Core of a model-car servo, 41 x 21 mm, 20,000 a year. Heights from the base, x from the centre.

- Upper housing: seam 16.4, wall 1. Cover: seam 6.5. Four 2 mm screws pass on 35.4 x 15.4.
- Motor 17 x 14: x 9.68, front face 16.6, boss 5 x 0.8, locating hole 1.5 at y 5.5. Its 3.5 mm pinion reaches 19.0.
- Pins 1.48: x -0.07 from 15.2 up; x 10.16 from 21.2 up.
- Gear on first pin: 17.1 across, underside 17.6, fitted from above. Gear on second: underside 23.2, hollow 7.6 below that.
- Bearing, bore 5, width 2.5: x -11.3, from 20.05, 108 N.
- Potentiometer 10 x 10 x 4.2 on that axis: top 13.8, neck 4.4 x 2, 3 mm shaft upward, ear top 10.4, 2 x 5 screw 7.4 toward the motor.
- Board: top 2.6, 1.3 mm holes at x -13.8, y ±7.2.
- Lead bush, 6.2 x 3.2: -x end wall, above 6.5.

Everything is located from this piece, so it must hold its size. I mould it in PBT-GF30, which takes up little water, cored from both sides of a 1 mm deck. Walls of 1.9 leave 17.2 for the motor.

The second pin stands almost over the motor's pinion, so a 7 mm hood covers the pinion and carries the pin. Its side is cut open where the first gear meshes and drops past.

The bearing's journal is hollow for the potentiometer's shaft. At 108 N, 1.25 mm up, it bends at about 14 MPa.

Pin holes are drilled and the motor's 5.02 seat is reamed in one jig, located on the journal, because moulded holes would scatter the gear centres. A 1.3 peg stops the motor turning. Two ribs keep the potentiometer within about 7 degrees until the screw in its ear fixes its angle, and two pegged pillars place the board. A plinth and a lip, each 1 high, locate the neighbouring pieces.

The part in build123d (millimetres):

```python
"""Middle case. Its origin lies on the lower seam, 6.5 above the base; the heights named below count from the base."""

from math import radians, tan
from build123d import *

LENGTH = 41
WIDTH = 21
CORNER_R = 1
LOWER_SEAM = 6.5
UPPER_SEAM = 16.4
SEAM_BREAK = 0.15
DRAFT, RIB_DRAFT, SHUT_OFF = 0.5, 1, 3
FIT = 0.1  # play a side between moulded faces
LEAD_IN, SMALL_LEAD_IN = 0.3, 0.1
RIB, ROOT_R = 1, 0.25
TOP_WALL = 1
STEP_R = 0.6
HUB_D = 3.6
WALL = 1.9
LIP, LIP_HIGH = 0.9, 1
DECK, DECK_THICK = 17.4, 1
POCKET_Z, POCKET_REACH = 8, 5  # the motor pocket's lower edge, and where its arc ends before the axis
JOURNAL_FOOT_D, DECK_RIB_HIGH = 5.9, 1.6
PIN_BOSS_D, THRUST_D, THRUST_HIGH = 3.4, 3, 0.2
HOOD_D, HOOD_ROOM, HOOD_TOP, HOOD_BOSS_TOP = 7, 19.5, 20.4, 23.2  # over the motor pinion
PILLAR, PILLAR_X, PILLAR_PEG_D, PILLAR_PEG_Y = (1.3, 2.8), -13.8, 1.2, 7.2  # two pillars peg the board, and the cover clamps it against them
SCREW_PITCH = (35.4, 15.4)
POT_SCREW_LONG = 5
CLEAR_D = 2.2
PILOT_D = 1.7
POST_R = 2.05
NYLON_PLAY = (0.03, 0.25)  # backlash once conditioned, and the play under the mating tips in modules
ACETAL_PLAY = (0.06, 0.35)  # the same for the first mesh, whose wheel grows over the warm motor
SWELL = 0.03  # the nylon gears are drawn dry, as moulded; their centres stand this much wide, and the damp of the air takes it up
MESH_1 = (0.3, 9, 56, 0.95, 0.45, -0.02, *ACETAL_PLAY)  # motor to gear 1
MESH_3 = (0.6, 9, 25, 0.85, 0.35, 0.05, *NYLON_PLAY)  # gear 2 to gear 3
MESH_4 = (0.8, 9, 19, 0.85, 0.4, 0.1, *NYLON_PLAY)  # gear 3 to the output
FACE_1 = 0.8
FACE_2 = 1.8
FACE_4 = 4
OVERHANG = 0.8
GAP, END_PLAY = 0.2, 0.15
WHEEL_GAP, FAST_GAP = 0.3, 0.35  # the second over gear 1, whose rim may float 0.2 and rock 0.06, and gear 2's rock 0.04
PIN_HOLE_D = 1.5
MIDDLE_PIN_LONG = 15
SECOND_PIN_LONG = 9
PIN_TOP = 30.2


def centres(mesh):
    return mesh[0] * (mesh[1] + mesh[2]) / 2


def wheel_tip(mesh):
    return mesh[0] * (mesh[2] / 2 + mesh[3] - mesh[4])


OUTPUT_X = -11.3
MIDDLE_X = OUTPUT_X + centres(MESH_4) + SWELL
SECOND_X = MIDDLE_X + centres(MESH_3) + SWELL
MOTOR_X = MIDDLE_X + centres(MESH_1)
GEAR_1_Z = DECK + THRUST_HIGH
GEAR_2_Z = GEAR_1_Z + FACE_1 + FAST_GAP
GEAR_3_Z = GEAR_2_Z + FACE_2 + WHEEL_GAP
OUTPUT_Z = GEAR_3_Z - OVERHANG
DRUM_TOP = WHEEL_4_TOP = GEAR_3_Z + FACE_4
MIDDLE_PIN_Z, SECOND_PIN_Z = PIN_TOP - MIDDLE_PIN_LONG, PIN_TOP - SECOND_PIN_LONG
DECK_PIN_HOLES = [(MIDDLE_X, GEAR_1_Z, MIDDLE_PIN_Z - GEAR_1_Z), (SECOND_X, HOOD_BOSS_TOP, SECOND_PIN_Z - HOOD_BOSS_TOP)]  # x, mouth, depth
LOWER_BEARING = (5, 9, 2.5)
JOURNAL_SLIP = 0.02
MOTOR_D = 17
MOTOR_LONG = 14
MOTOR_BOSS_HIGH = 0.8
MOTOR_PLAY = 0.15  # on diameter, for the glue round the can
MOTOR_SEAT_D, MOTOR_SEAT_DEEP, PINION_ROOM_D = 5.02, 1, 4.8  # the seat centres the motor by its boss, and is reamed in the pins' jig
PEG_D = 1.3
PEG_HIGH = 0.7
PEG_Y = 5.5
MOTOR_Z = DECK - MOTOR_BOSS_HIGH
POT_SIZE = 10
POT_THICK = 4.2
POT_Z = 13.8
POT_NECK_D, POT_NECK_HIGH, POT_SEAT_D = 4.4, 2, 6.6
POT_SHAFT_D = 3
POT_PLAY = 0.2  # on diameter, round neck and shaft: the output gear centres the potentiometer before its screw is driven
EAR_REACH, EAR_WIDE, EAR_THICK = 7.4, 4, 0.8
EAR_Z = POT_Z - POT_THICK
BOARD_THICK = 0.8
BOARD_Z = MOTOR_Z - MOTOR_LONG - BOARD_THICK
BOARD_TOP = BOARD_Z + BOARD_THICK
BUSH_NECK = (6.2, 3.2)
UP = (Align.CENTER, Align.CENTER, Align.MIN)


def level(z, base=0, x=0):
    """The plane at height z and on the axis at x, in a piece whose own origin lies at height base."""
    return Plane((x, 0, z - base), x_dir=(1, 0, 0), z_dir=(0, 0, 1))


def lean(rise, angle=DRAFT):
    return rise * tan(radians(angle))


def plan(inset):
    return LENGTH - 2 * inset, WIDTH - 2 * inset


def rim(part, z):
    """The outer edges of the widest flat face at z."""
    faces = part.faces().filter_by(Plane.XY).filter_by_position(Axis.Z, z - 0.001, z + 0.001)
    return max((face.outer_wire() for face in faces), key=lambda wire: wire.bounding_box().diagonal).edges()


def extrude_drafted(amount, angle=DRAFT, mode=Mode.ADD):
    """Extrudes the last sketch along z. It narrows on its way, or widens if the angle is negative."""
    prisms = []
    for prism in extrude(amount=amount, mode=Mode.PRIVATE).solids():
        box = prism.bounding_box()
        start = Plane((0, 0, box.min.Z if amount > 0 else box.max.Z), z_dir=(0, 0, amount))
        prisms.append(prism.draft(prism.faces().filter_by(Plane.XY, reverse=True), start, angle))
    add(prisms, mode=mode)


def bore(d, depth, mouth=LEAD_IN, angle=0):
    """A hole from z = 0, upward or downward, with a chamfer at its mouth."""
    way = 1 if depth > 0 else -1
    with BuildPart() as hole:
        with BuildSketch(Plane.XZ):
            Polygon((0, 0), (d / 2 + mouth, 0), (d / 2, way * mouth), (d / 2 - lean(abs(depth) - mouth, angle), depth), (0, depth), align=None)
        revolve(axis=Axis.Z)
    return hole.part


def journal(d, long, lead_in):
    """The journal for an inner ring of bore d, from z = 0 upward."""
    with BuildPart() as stub:
        Cylinder((d - JOURNAL_SLIP) / 2, long, align=UP)
        chamfer(rim(stub, long), lead_in)
    return stub.part


def case_room(mouth, depth, inset, post_r):
    """The drafted hollow of a case piece from the plane of its mouth, with round roots and the four screw posts left standing."""
    with BuildPart() as room:
        with BuildSketch(mouth):
            Rectangle(*plan(inset))
        extrude_drafted(depth)
        with BuildSketch(mouth):
            with GridLocations(SCREW_PITCH[0] + 2 * post_r, SCREW_PITCH[1] + 2 * post_r, 2, 2):
                RectangleRounded(4 * post_r, 4 * post_r, post_r)
        extrude_drafted(depth, -DRAFT, Mode.SUBTRACT)
        upright = [edge for edge in room.edges() if edge.bounding_box().size.Z > abs(depth) / 2]
        fillet([edge for edge in upright if max(abs(edge.center().X) - LENGTH / 2, abs(edge.center().Y) - WIDTH / 2) > -inset - RIB / 2], 2 * ROOT_R)
        fillet(rim(room, mouth.origin.Z + depth), ROOT_R)
    return room.part


def gear_1_sweep(base):
    """The room that gear 1 needs on its way down to the deck."""
    with BuildPart() as room:
        with BuildSketch(level(DECK, base, MIDDLE_X)):
            Circle(wheel_tip(MESH_1) + END_PLAY)
        extrude_drafted(DRUM_TOP - DECK, -DRAFT)
    return room.part


at = lambda z, x=0: level(z, LOWER_SEAM, x)
lip_z, soffit, foot_z = LOWER_SEAM - LIP_HIGH, DECK - DECK_THICK, MIDDLE_PIN_Z - DECK_THICK
pocket_r, plinth = (MOTOR_D + MOTOR_PLAY) / 2, TOP_WALL + FIT
with BuildPart() as case:
    # Walls, the plinth that locates the top case, and the lip that locates the bottom cover
    with BuildSketch(at(UPPER_SEAM)):
        RectangleRounded(LENGTH, WIDTH, CORNER_R)
    extrude_drafted(LOWER_SEAM - UPPER_SEAM)
    chamfer(rim(case, UPPER_SEAM - LOWER_SEAM), SEAM_BREAK)
    chamfer(rim(case, 0), SEAM_BREAK)
    with BuildSketch(at(UPPER_SEAM)):
        RectangleRounded(*plan(plinth), STEP_R)
    extrude_drafted(DECK - UPPER_SEAM)
    chamfer(rim(case, DECK - LOWER_SEAM), GAP)
    with BuildSketch():
        RectangleRounded(*plan(WALL - LIP), STEP_R)
    extrude_drafted(-LIP_HIGH, SHUT_OFF)
    add(case_room(at(lip_z), soffit - lip_z, WALL, POST_R), mode=Mode.SUBTRACT)
    # Motor pocket: an arc toward the potentiometer, the two side walls, and a rib on the end wall
    with BuildPart():
        with BuildSketch(at(POCKET_Z, MOTOR_X)):
            Circle(pocket_r + RIB + LEAD_IN)
        extrude_drafted(soffit - POCKET_Z, -DRAFT)
        with BuildSketch(at(POCKET_Z, MOTOR_X - POCKET_REACH)):
            Rectangle(MOTOR_D, WIDTH, align=(Align.MIN, Align.CENTER))
        extrude(amount=soffit - POCKET_Z, mode=Mode.SUBTRACT)
        with BuildSketch(at(POCKET_Z, MOTOR_X)):
            with Locations((-POCKET_REACH, 0)):
                Rectangle(2 * RIB, plan(WALL)[1])
            Rectangle(LENGTH / 2 - WALL - MOTOR_X, 2 * RIB, align=(Align.MIN, Align.CENTER))
        extrude_drafted(soffit - POCKET_Z, -DRAFT)
        with Locations(at(POCKET_Z, MOTOR_X)):
            Cone(pocket_r + LEAD_IN + FIT, pocket_r, LEAD_IN + FIT, align=UP, mode=Mode.SUBTRACT)
    # Under the deck: the potentiometer's seat, key ribs and screw boss, and the foot of the middle pin
    with BuildSketch(at(POT_Z, OUTPUT_X)):
        Circle(POT_SEAT_D / 2)
        Rectangle(RIB, plan(WALL)[1])
        Rectangle(EAR_REACH, RIB, align=(Align.MIN, Align.CENTER))
    extrude_drafted(soffit - POT_Z, -RIB_DRAFT)
    with BuildSketch(at(POT_Z, OUTPUT_X)):
        Rectangle(RIB, plan(WALL)[1] + GAP)
        Rectangle(RIB, POT_SIZE + 2 * FIT, mode=Mode.SUBTRACT)
    extrude_drafted(-POT_THICK / 2, RIB_DRAFT)
    with BuildSketch(at(EAR_Z + EAR_THICK, OUTPUT_X + EAR_REACH)):
        Circle(EAR_WIDE / 2)
    extrude_drafted(soffit - EAR_Z - EAR_THICK, -DRAFT)
    with BuildSketch(at(foot_z, MIDDLE_X)):
        Circle(PIN_BOSS_D / 2)
        Rectangle(MIDDLE_X - OUTPUT_X - EAR_REACH, PIN_BOSS_D - RIB, align=(Align.MAX, Align.CENTER))
    extrude_drafted(soffit - foot_z, -RIB_DRAFT)
    # The board's two pillars, each with its peg
    with BuildSketch(at(BOARD_TOP, PILLAR_X)):
        with GridLocations(0, 2 * PILLAR_PEG_Y, 1, 2):
            Rectangle(*PILLAR)
    extrude_drafted(soffit - BOARD_TOP, -DRAFT)
    with BuildSketch(at(BOARD_TOP, PILLAR_X)):
        with GridLocations(0, 2 * PILLAR_PEG_Y, 1, 2):
            Circle(PILLAR_PEG_D / 2)
    extrude(amount=FIT - BOARD_THICK)
    chamfer(case.edges().group_by(Axis.Z)[0], GAP)
    # On the deck: the ribbed boss of the lower bearing, and the hood that carries the second pin
    with BuildPart():
        with BuildSketch(at(OUTPUT_Z, OUTPUT_X)):
            Circle(JOURNAL_FOOT_D / 2)
        extrude_drafted(DECK - OUTPUT_Z, -DRAFT)
        with BuildSketch(at(DECK, OUTPUT_X)):
            Rectangle(RIB, SCREW_PITCH[1])
            Rectangle(OUTPUT_X + SCREW_PITCH[0] / 2, RIB, align=(Align.MAX, Align.CENTER))
        extrude_drafted(DECK_RIB_HIGH, RIB_DRAFT)
        with BuildSketch(at(DECK, SECOND_X)):
            Circle(HOOD_D / 2)
        extrude_drafted(HOOD_TOP - DECK, RIB_DRAFT)
        with BuildSketch(at(HOOD_TOP, SECOND_X)):
            Circle(HUB_D / 2)
        extrude_drafted(HOOD_BOSS_TOP - HOOD_TOP, RIB_DRAFT)
        add(gear_1_sweep(LOWER_SEAM), mode=Mode.SUBTRACT)
    journal_top = OUTPUT_Z + LOWER_BEARING[2] - FIT
    with Locations(at(OUTPUT_Z, OUTPUT_X)):
        add(journal(LOWER_BEARING[0], journal_top - OUTPUT_Z, LEAD_IN))
    with BuildSketch(at(DECK, MIDDLE_X)):
        Circle(THRUST_D / 2)
    extrude(amount=THRUST_HIGH)
    # Bores
    with BuildSketch(at(MOTOR_Z, MOTOR_X)):
        Circle(pocket_r)
    extrude_drafted(lip_z - MOTOR_Z, -DRAFT, Mode.SUBTRACT)
    with BuildSketch(at(MOTOR_Z, MOTOR_X)):
        with Locations((0, PEG_Y)):
            Circle(PEG_D / 2)
    extrude_drafted(-PEG_HIGH, SHUT_OFF)
    with BuildSketch(at(MOTOR_Z, MOTOR_X)):
        Circle(PINION_ROOM_D / 2)
    extrude_drafted(HOOD_ROOM - MOTOR_Z, mode=Mode.SUBTRACT)
    with Locations(at(MOTOR_Z, MOTOR_X)):
        add(bore(MOTOR_SEAT_D, MOTOR_SEAT_DEEP, GAP), mode=Mode.SUBTRACT)
    with Locations(at(POT_Z, OUTPUT_X)):
        add(bore(POT_NECK_D + POT_PLAY, POT_NECK_HIGH + GAP), mode=Mode.SUBTRACT)
    with BuildSketch(at(journal_top, OUTPUT_X)):
        Circle(POT_SHAFT_D / 2 + FIT)
    extrude_drafted(POT_Z - journal_top, -DRAFT, Mode.SUBTRACT)
    with Locations(at(EAR_Z + EAR_THICK, OUTPUT_X + EAR_REACH)):
        add(bore(PILOT_D, POT_SCREW_LONG + GAP, angle=DRAFT), mode=Mode.SUBTRACT)
    for x, z, depth in DECK_PIN_HOLES:
        with Locations(at(z, x)):
            add(bore(PIN_HOLE_D, depth, SMALL_LEAD_IN), mode=Mode.SUBTRACT)
    with BuildSketch(at(DECK)):
        with GridLocations(*SCREW_PITCH, 2, 2):
            Circle(CLEAR_D / 2)
    extrude_drafted(lip_z - DECK, -DRAFT, Mode.SUBTRACT)
    # Notch for the lead bush
    with BuildSketch(at(LOWER_SEAM + BUSH_NECK[1], (WALL - LENGTH) / 2)):
        Rectangle(2 * WALL, BUSH_NECK[0])
    extrude_drafted(-BUSH_NECK[1] - LIP_HIGH, -RIB_DRAFT, Mode.SUBTRACT)

result = case.part
```
